This piece joins a folding front arm to a drone's frame; take the arm's axis as x, outward from the joint's mouth. The frame offers a channel 20.6 mm wide whose floor lies 11.5 mm below the axis, with screw holes at x = -29 and, 6 mm either side, at x = -37, and the hull is screwed on 11.5 mm above the axis; both end just short of x = -23; the arm's hinge block, 18 mm high, turns by 111° on an upright 6 mm pin at x = -10, 7 mm to one side, in bushes of 8 mm outside diameter with flanges 0.95 mm thick, and its round barrel, 26 mm in diameter, starts at the mouth; a wiring harness with its plugs passes through, and a sleeve locks the arm by wedging over a cone that falls from 34 to 31.2 mm in diameter within 11.4 mm. The rotor lifts with up to 45 N at x = 315, and 40,000 are needed a year, for left and right arms.

At the pin the thrust gives 45 × 0.325 = 14.6 N m, on a shape with a fork, a tunnel and a half cone. Die-cast A380 forms all of these, and only bores and threads are machined.

A tenon 20 mm wide and 23 mm high fills the space between frame and hull. The thrust pries it up about its inner end at x = -58, which puts about 280 N on the foremost of the three M3 screws. The tenon's floor is at least 5.5 mm thick, so they have metal to bite in.

The fork's lugs are about 4 mm thick, 20 mm apart, and reamed in line to 8 mm for the bushes. One side is open, so the arm can fold. The mouth carries half of the cone, and the sleeve wedges it against the arm's half.

A tunnel, 15 × 12 mm at its inner end and 14 × 11 mm at its narrowest, near the fork, lets the plugs through. Seats and threads are the same above and below the axis, so the piece turned over serves the other side.

The model, in FreeCAD:

```python
"""Front root."""

import math
import FreeCAD as App
import Part
from FreeCAD import Vector

HORN_HALF = 15
PIN = (-10, 7)
BUSH_D = 8
ROOT_SEAM = -23
ROOT_HALF = 14
MOUTH_BACK = -19.5
MOUTH_HALF = 10
TENON_END, TENON_HALF, TENON_HIGH, TUNNEL = -58, 10, 11.5, (15, 12)
TENON_SCREWS = [(-29, 0), (-37, -6), (-37, 6)]
JAW_LENGTH, JAW_R, JAW_TIP_R, BARREL_R = 12, 17, 15.6, 13
X_DIR = Vector(1, 0, 0)
FLAT = App.Placement()
RIGHT = App.Placement(Vector(0, 0, 0), App.Rotation(Vector(1, 1, 1), 120))  # x along Y, y along Z, normal +X


def slope(degrees):
    return math.tan(math.radians(degrees))


def box(x0, x1, y0, y1):
    return [(x0, y0), (x1, y0), (x1, y1), (x0, y1)]


def around(x, y, wide, high):
    return box(x - wide / 2, x + wide / 2, y - high / 2, y + high / 2)


def outline(corners, radius=0, inset=0, z=0, on=FLAT):
    """A wire: a convex, counterclockwise polygon moved in by inset, with rounded corners. A corner may bring its own radius."""
    points = [Vector(c[0], c[1], z) for c in corners]
    turns = []
    for i, p in enumerate(points):
        a = (p - points[i - 1]).normalize()
        b = (points[(i + 1) % len(points)] - p).normalize()
        na, nb = Vector(-a.y, a.x, 0), Vector(-b.y, b.x, 0)
        mitre = (na + nb) * (1 / (1 + na.dot(nb)))
        r = corners[i][2] if len(corners[i]) > 2 else radius
        if r:
            r = max(r - inset, 0.3)
            centre = p + mitre * (inset + r)
            middle = (na + nb).normalize()
            turn = [centre - na * r, centre - middle * r, centre - nb * r]
        else:
            turn = [p + mitre * inset]
        turns.append([on.multVec(v) for v in turn])
    edges = []
    for before, turn in zip(turns[-1:] + turns, turns):
        edges.append(Part.LineSegment(before[-1], turn[0]).toShape())
        if len(turn) == 3:
            edges.append(Part.Arc(*turn).toShape())
    return Part.Wire(edges)


def tiers(corners, radius, levels, on=FLAT):
    """One outline lofted through levels of (height, inset)."""
    return Part.makeLoft([outline(corners, radius, inset, z, on) for z, inset in levels], True, True)


def block(corners, radius, z0, z1, draft=1.0, on=FLAT, inset=0):
    """An extrusion from z0 to z1 that narrows by its draft."""
    if not draft:
        face = Part.Face(outline(corners, radius, inset, z0, on))
        return face.extrude(on.Rotation.multVec(Vector(0, 0, z1 - z0)))
    return tiers(corners, radius, [(z0, inset), (z1, inset + abs(z1 - z0) * slope(draft))], on)


def holes(spots, d, z0, z1):
    return [Part.makeCylinder(d / 2, z1 - z0, Vector(x, y, z0)) for x, y in spots]


def fork_mouth():
    """The room between the two lugs, and the bed of the arm's barrel."""
    high = JAW_LENGTH + 1
    r, relief_r = BARREL_R + 0.03, BARREL_R - 0.7
    return [
        block(box(-11, 30, -MOUTH_HALF, MOUTH_HALF), 5.2, MOUTH_BACK, 1, -0.6, RIGHT, 0.05),
        Part.makeCone(r, r + high * slope(1), high, Vector(0, 0, 0), X_DIR),
        # relieved, so that the barrel lies in a V
        Part.makeCone(relief_r, relief_r + high * slope(1), high, Vector(0, -1.2, 0), X_DIR),
    ]


def fork_jaw():
    """The conical half shell that the sleeve wedges against the arm's half."""
    shell = Part.makeCone(JAW_R, JAW_TIP_R, JAW_LENGTH - 0.6, Vector(0, 0, 0), X_DIR)
    tip = Part.makeCone(JAW_TIP_R, JAW_TIP_R - 0.6, 0.6, Vector(JAW_LENGTH - 0.6, 0, 0), X_DIR)
    return shell.fuse(tip).common(block(box(-25, -3, -25, 25), 0, 0, JAW_LENGTH, 2, RIGHT))


def front_tunnel():
    return block(around(0, 0, *TUNNEL), 2, TENON_END, MOUTH_BACK, 0.8, RIGHT)


def tunnel_flare():
    return tiers(around(0, 0, *TUNNEL), 2, [(MOUTH_BACK - 3, 0.6), (MOUTH_BACK - 1, -0.1), (MOUTH_BACK, -1.4)], RIGHT)


cast = False

plan = [(ROOT_SEAM, -HORN_HALF, 0), (0, -HORN_HALF, 0), (0, HORN_HALF, 8), (ROOT_SEAM, HORN_HALF, 0)]
jaw = fork_jaw()

collar = Part.makeCone(14.5, 18.5, 5, Vector(-9, 0, 0), X_DIR)
collar = collar.fuse(Part.makeCylinder(18.5, 4, Vector(-4, 0, 0), X_DIR))
collar = collar.common(block([(-25, -25), (-2.5, -25), (-1.5, 0), (-2.5, 25), (-25, 25)], 0, -10, 1, 0, RIGHT))

root = tiers(plan, 0, [(-ROOT_HALF, 1.5), (1.2 - ROOT_HALF, 0.3), (0, 0), (ROOT_HALF - 1.2, 0.3), (ROOT_HALF, 1.5)])
tenon = tiers(box(TENON_END, ROOT_SEAM + 2, -TENON_HALF, TENON_HALF), 1, [(-TENON_HIGH, 0.3), (0, 0), (TENON_HIGH, 0.3)])
for piece in [tenon, collar, jaw]:
    root = root.fuse(piece).removeSplitter()

cutters = fork_mouth() + [front_tunnel(), tunnel_flare()]
if not cast:
    cutters += holes([PIN], BUSH_D, -ROOT_HALF, ROOT_HALF)
    cutters += holes(TENON_SCREWS, 3, -TENON_HIGH, TENON_HIGH)
for cutter in cutters:
    root = root.cut(cutter)

result = root.removeSplitter()
Part.show(result)
```
